- Lets a fitter judge the sag of a robot's track belt by eye, in poor light and with gloves on. 80 a year.
- Datum: the M4 thread in the top face of the track's frame, on which this piece stands.
- That face is 48 long and 20 wide; the thread is 9 deep.
- A tommy-bar screw, M4, holds the piece from above. Its head is 8 across and 7 high, and its shank reaches 34 below the head.
- The belt's upper run passes overhead. With the belt taut, the tips of its inner lugs are 47 above the face at the thread.
- The lugs are 26 wide and centred on the frame. Along the belt they stand 31.6 apart, and their tips are 4 long.
- No load but a touch from a slack belt; mud and water.

The fitter needs something fixed to compare the belt with, close below it but clear of a taut one. A post 27 high does that: with the screw's 7 mm head on top, 13 mm remain to the lugs. A belt whose lug touches the head from right above has sagged by that much. Between two lugs it can sag further before it touches, so the track is first moved on until a lug stands over the head.

The foot is 20 by 14, which sits inside the frame's 20 mm width and stands steadily. A 4.5 mm hole runs down the middle for the screw, and the height leaves 7 mm of its shank in the frame's thread. Three sight holes of 3 mm cross the post at 7, 14 and 21 mm, set 6 mm to one side so that they miss the screw.

It carries nothing, so 6061 bar is enough. The post is milled upright with 2 mm corners, and the sight holes are drilled in a jig.

The model, in FreeCAD:

```python
"""Sag gauge. Stands under the belt's upper run."""

import FreeCAD as App
import Part
from FreeCAD import Vector

CLEAR = {3: 3.4, 4: 4.5, 5: 5.5, 6: 6.6, 8: 9}


def grid(xs, ys):
    return [(x, y) for x in xs for y in ys]


GAUGE = (20, 14, 27)


def holes(shape, points, d, depth, direction):
    return shape.cut([Part.makeCylinder(d / 2, depth, point, direction) for point in points])


GAUGE_FACE, GAUGE_HOLES = -GAUGE[1] / 2, grid([6], (7, 14, 21))

p = Part.makeBox(*GAUGE, Vector(-GAUGE[0] / 2, -GAUGE[1] / 2, 0))
p = p.makeFillet(2, [e for e in p.Edges if abs(e.BoundBox.ZLength - GAUGE[2]) < 0.01])
p = holes(p, [Vector(0, 0, GAUGE[2])], CLEAR[4], GAUGE[2], Vector(0, 0, -1))
p = holes(p, [Vector(x, GAUGE_FACE, z) for x, z in GAUGE_HOLES], 3, GAUGE[1], Vector(0, 1, 0))

result = p
Part.show(result)
```
